This outdoor body of a cabinet latch, 50,000 a year, covers a 125 x 25 mm door cutout (or a 50 x 25 window at each end of it) and carries the latch's moving parts; heights count from the door's outer face, distances from the shaft axis, 25 mm below the cutout's top. It holds a 14.92 mm shaft tilted by 11.3 N m, a 26 mm winged stop washer 3.5 mm thick (60° wings, 90° travel, 10.6 N m), a 24 mm wide handle lying at 12.3 mm, and a 7.5 x 13.5 mm padlock lug 84.2 mm down. A pawl of 10.3 mm reach, front face at 2 mm, turns 63.5 mm down and pulls with 278 N; three 4.2 mm thread-forming screws come from inside, 20.5 mm up, 20.5 and 95 mm down, 1.5 mm O-rings seal the shaft and the 23.8 mm bore in the collar of a cup behind the door, which is 0.9 to 3.2 mm thick, a 1.5 mm gasket lies underneath, and rain must drain.

Sliding, stopping, locking and sealing all meet in this piece, so I die cast it in zinc with 2 mm walls and plate it. One reamed bearing, 15 mm by 11.5 mm long, takes the tilt at a peak of 34 MPa. Its spigot is 21.5 mm outside, so an O-ring on it still passes the 25 mm cutout.

Two rear frames, 24.6 x 49.6 mm, fit either cutout. Lands 1.2 mm behind the rim stop the gasket at 20% squeeze. In the well, two 30° stops leave the washer's 60° wings 90° of travel.

The pawl's ledge is the rim of a through window, so the tool needs no slide. Its edge is 7.5 mm from the lock's axis, which gives 2.8 mm of overlap. A ramp 0.6 mm high draws the handle in and takes 1.3 mm of that, so the pull rests on 1.5 mm of flat ledge. The handle's slot is 24.8 mm wide. The lug stands in a close socket and is screwed from behind. Bosses with 3.9 mm pilots take the screws, and an 8 mm notch at the foot drains the hollow.

CAD program (CadQuery, mm):

```python
"""Housing."""

import math
import cadquery as cq

WALL, DRAFT = 2, 1.5
CUTOUT_W, WINDOW_L, CUTOUT_L = 25, 50, 125  # usual swinghandle cutout: 125 x 25, or two windows of 50 x 25
LENGTH, WIDTH, TOP = 152, 39.6, 34.5
BOTTOM = TOP - LENGTH
BASE, LIP, SIDE, CROWN = 1.5, 3.3, 11.2, 18.3  # heights of the back, the ends, the sides and the middle
END_L, END_KNEE = 20, 6  # the curve of each end
SLOT_W, SLOT_Z = 24.8, 12
WELL_D = 26.5
WELL_Z, BEARING_D, BEARING_Z = 2, 15, -11.5  # the greased bearing runs from its seal through the door and the cup
SEAL_D, SEAL_Z = 17.2, 0  # gland of the shaft's O-ring, which the limiter covers
SPIGOT_D, SHOULDER_D, SHOULDER_Z = 21.5, 23.2, -4.4  # the bearing's outside centres the cup, and carries its O-ring through the cutout
RECESS_D, RECESS_H = 19, 0.6  # for the wave washer; the rim round it takes a pull on the handle
FRAME_W, FRAME_L, FRAME_WALL, FRAME_Z = CUTOUT_W - 0.4, WINDOW_L - 0.4, 1.5, -2.4  # with room for the door's paint
FRAME_YS = (0, WINDOW_L - CUTOUT_L)
FRAME_GAP = 22  # in the upper frame's sides, for the cup's collar
SCREW_YS, PILOT_ZS, PILOT_D, BOSS_W = (20.5, -20.5, -95), (13.5, 10, 10), 3.9, 8.4
LEDGE_R, LEDGE_Z, LEDGE_T = 7.5, 2.2, 3  # the pawl's ledge, from the lock's axis
SOCKET_Z = 5.2
RIM_W = 3
LAND_W, LAND_Z = WIDTH - 2 * RIM_W + 0.2, 0.3  # lands locate the gasket, and meet the door when it is squeezed by 20%
DRAIN_W = 8
HANDLE_Z = 12.3
LOCK_Y, HASP_Y = -63.5, -84.2
HASP_WINDOW_W = 8.6
FLANGE_D = 21.6
LIMITER_T = 3.5
STOP_ANGLE = 30
LIMITER_TOP = WELL_Z + LIMITER_T
PAWL_W = 9
HASP_T = 7.5
HASP_H = 13.5
HASP_SCREW_D = 5


def block(width, y0, y1, radius, z0, z1, draft=DRAFT):
    """A round-cornered block of that size at z0, which narrows toward z1."""
    outline = cq.Sketch().rect(width, abs(y1 - y0)).vertices().fillet(radius)
    plane = cq.Plane(origin=(0, (y0 + y1) / 2, z0), xDir=(1, 0, 0), normal=(0, 0, z1 - z0))
    return cq.Workplane(plane).placeSketch(outline).extrude(abs(z1 - z0), taper=draft)


def post(d, z0, z1, y=0, draft=DRAFT):
    """A round post of diameter d at z0, which narrows toward z1."""
    height = abs(z1 - z0)
    end_r = d / 2 - height * math.tan(math.radians(draft))
    cone = cq.Solid.makeCone(d / 2, end_r, height, cq.Vector(0, y, z0), cq.Vector(0, 0, z1 - z0))
    return cq.Workplane(obj=cone)


def arch(inset):
    """All that lies under the housing's front: arched across, and sweeping down to a straight lip at each end."""
    half = WIDTH / 2 + 1
    side = CROWN - (CROWN - SIDE) * (2 * half / WIDTH) ** 2
    lip = LIP - 0.2 - inset
    top, bottom = TOP + 0.1 - inset / 2, BOTTOM - 0.1 + inset / 2

    def section(y, drop):
        """The outline across at y, from the full arch (drop 0) to the straight lip (drop 1)."""
        edge, middle = [z + (lip - z) * drop for z in (side - inset, 2 * CROWN - side - inset)]
        return (
            cq.Workplane("XZ", origin=(0, y, 0))
            .moveTo(-half, -CROWN)
            .lineTo(-half, edge)
            .bezier([(-half, edge), (0, middle), (half, edge)])
            .lineTo(half, -CROWN)
            .close()
        )

    body = section(top - END_L, 0).extrude(top - bottom - 2 * END_L)
    steps = [i / 10 for i in range(11)]
    for end, inward in ((top, -1), (bottom, 1)):
        wires = [
            section(end + inward * (2 * t * (1 - t) * END_KNEE + t**2 * END_L), (1 - t) ** 2).val()
            for t in steps
        ]
        body = body.union(cq.Workplane(obj=cq.Solid.makeLoft(wires)))
    return body


def ledge_ramp():
    """What is taken from under the ledge's edge: the pawl rides in on it and draws the handle home."""
    edge = LOCK_Y + LEDGE_R
    return block(2 * PAWL_W, edge - 1.3, edge + 1.3, 1.2, LEDGE_Z, LEDGE_Z + 0.6, 60)


inner_w = FRAME_W - 2 * FRAME_WALL
ceiling = SLOT_Z - WALL
lock_top, lock_end = FRAME_YS[1] + FRAME_L / 2, HASP_Y + HASP_H / 2 + WALL + 0.4

# all that stands in the hollow back
ribs = cq.Workplane("XY")
for i, y in enumerate(FRAME_YS):  # the frames that locate it in the door's cutout
    frame = block(FRAME_W, y - FRAME_L / 2, y + FRAME_L / 2, 1.5, 0, FRAME_Z, 1)
    frame = frame.union(block(FRAME_W, y - FRAME_L / 2, y + FRAME_L / 2, 1.5, 0, CROWN, -1))
    for land in (y + SCREW_YS[0], y + SCREW_YS[1]):
        frame = frame.union(block(LAND_W, land - 1.2, land + 1.2, 0.3, BASE, LAND_Z, 3))
        frame = frame.union(block(WIDTH, land - 1.2, land + 1.2, 0.3, BASE, CROWN, -1))
    frame = frame.cut(
        block(inner_w, y - FRAME_L / 2 + FRAME_WALL, y + FRAME_L / 2 - FRAME_WALL, 1, FRAME_Z, CROWN, 1)
    )
    ribs = ribs.union(frame) if i else frame
ribs = (
    ribs
    .cut(block(WIDTH, -FRAME_GAP / 2, FRAME_GAP / 2, 1, FRAME_Z, LAND_Z, 3))  # room for the cup's collar
    .cut(block(inner_w - 2, SCREW_YS[2], SCREW_YS[2] - 8, 1, FRAME_Z, BASE + 2, 2))  # lets water out of the lower frame
    .union(block(WALL, TOP - RIM_W + 0.1, FRAME_L / 2 - 1, 0.3, LAND_Z, CROWN, -1))  # land at the top
    .union(post(WELL_D + 2 * WALL, LAND_Z, CROWN, draft=-DRAFT))
    .union(block(WIDTH, -6, 6, 1, LIMITER_TOP, CROWN, -DRAFT))  # ties the well to the sides
    .union(post(SHOULDER_D, LAND_Z, SHOULDER_Z, draft=1))
    .union(post(SPIGOT_D, SHOULDER_Z, BEARING_Z - RECESS_H, draft=1))
    .cut(post(RECESS_D, BEARING_Z, BEARING_Z - RECESS_H, draft=-3))
)
for y in SCREW_YS:  # screw bosses
    ribs = ribs.union(block(BOSS_W, y - BOSS_W / 2, y + BOSS_W / 2, 0.5, FRAME_Z, CROWN, -1))
ribs = (
    ribs
    .union(block(BOSS_W - 1, SCREW_YS[1], SCREW_YS[0], 0.5, LAND_Z, CROWN, -1))  # ties the well to its two bosses
    .union(block(inner_w + 1, lock_top - 0.5, lock_end - WALL, 1, LEDGE_Z, CROWN, -1))  # round the lock
    .union(block(HASP_T + 2 * WALL, lock_end, SCREW_YS[2], 2, LEDGE_Z, CROWN, -DRAFT))  # round the hasp
)

hollow = (
    block(WIDTH - 2 * RIM_W, BOTTOM + RIM_W, TOP - RIM_W, 2.5, BASE, ceiling, DRAFT)
    .union(block(WIDTH - 2 * RIM_W - 2, 5, TOP - RIM_W - 1, 2, ceiling, CROWN, 2))
    .intersect(arch(WALL))
    .cut(ribs)
)
hollow = (
    hollow.faces("|Z")
    .filter(lambda f: abs(f.Center().z - ceiling) < 0.01 and f.Area() > 140 and f.Center().y > SCREW_YS[2])
    .edges()
    .fillet(0.4)
)

housing = block(WIDTH, BOTTOM, TOP, 1.5, BASE, CROWN + 1).intersect(arch(0))
# the outline of the front
housing = (
    housing.edges()
    .filter(lambda e: e.BoundingBox().zmin > BASE + 1 and e.Center().z < SIDE + 2)
    .fillet(0.6)
)
housing = housing.cut(post(WELL_D, WELL_Z, CROWN + 1, draft=-DRAFT))
housing = housing.edges(cq.selectors.NearestToPointSelector((0, 0, WELL_Z))).fillet(0.3)

# the limiter's stops
ring = post(WELL_D + 2, WELL_Z, LIMITER_TOP, draft=0.6).cut(
    post(FLANGE_D + 0.4, WELL_Z, LIMITER_TOP, draft=-0.6)
)
for middle in (90, 270):
    corners = [
        (WELL_D * math.cos(math.radians(a)), WELL_D * math.sin(math.radians(a)))
        for a in (middle - STOP_ANGLE / 2, middle + STOP_ANGLE / 2)
    ]
    wedge = (
        cq.Workplane("XY", origin=(0, 0, WELL_Z))
        .polyline([(0, 0), *corners])
        .close()
        .extrude(LIMITER_T, taper=0.6)
    )
    housing = housing.union(ring.intersect(wedge))

# the handle's slot, rounded along its top edges and round the well
housing = housing.cut(block(SLOT_W, BOTTOM, 0, 1, SLOT_Z, CROWN + 1, -2))
housing = housing.edges().filter(lambda e: e.BoundingBox().zmin > SLOT_Z + 0.5).fillet(0.4)

below_base = cq.Workplane("XY", origin=(0, 0, BASE)).rect(4 * LENGTH, 4 * LENGTH).extrude(-4 * CROWN)
housing = (
    housing
    .cut(hollow)
    .union(ribs.intersect(below_base))
    .cut(block(DRAIN_W, BOTTOM - 1, BOTTOM + RIM_W + 1, 0.5, BASE, BASE + 1, 10))  # drain, outside the door
    .union(
        block(HASP_WINDOW_W + 3 * WALL, HASP_Y + HASP_H / 2 + 1, HASP_Y - HASP_H / 2 - WALL, 1, SLOT_Z, HANDLE_Z, 10)
    )  # the handle's rest
    .cut(block(inner_w - 0.2, LOCK_Y + LEDGE_R, lock_end, 2, LEDGE_Z, CROWN, -3))  # lock window
    .cut(
        block(
            inner_w - 0.2 + 2 * LEDGE_T * math.tan(math.radians(3)),
            lock_top - WALL, LOCK_Y, 2, LEDGE_Z + LEDGE_T, CROWN, -3,
        )
    )  # leaves the ledge
    .cut(ledge_ramp())
    .cut(
        block(HASP_T + 0.2, HASP_Y - HASP_H / 2 - 0.1, HASP_Y + HASP_H / 2 + 0.1, 0.4, SOCKET_Z, CROWN, -DRAFT)
    )  # hasp socket
    .cut(post(HASP_SCREW_D + 0.7, SOCKET_Z, LEDGE_Z, HASP_Y, 2))
)
for y, z in zip(SCREW_YS, PILOT_ZS):
    housing = housing.cut(post(PILOT_D, FRAME_Z, z, y, 1))
housing = housing.cut(post(SEAL_D, SEAL_Z, WELL_Z, draft=-DRAFT))

bore = cq.Workplane("XY", origin=(0, 0, SEAL_Z)).circle(BEARING_D / 2).extrude(BEARING_Z - SEAL_Z)
result = housing.cut(bore)
```
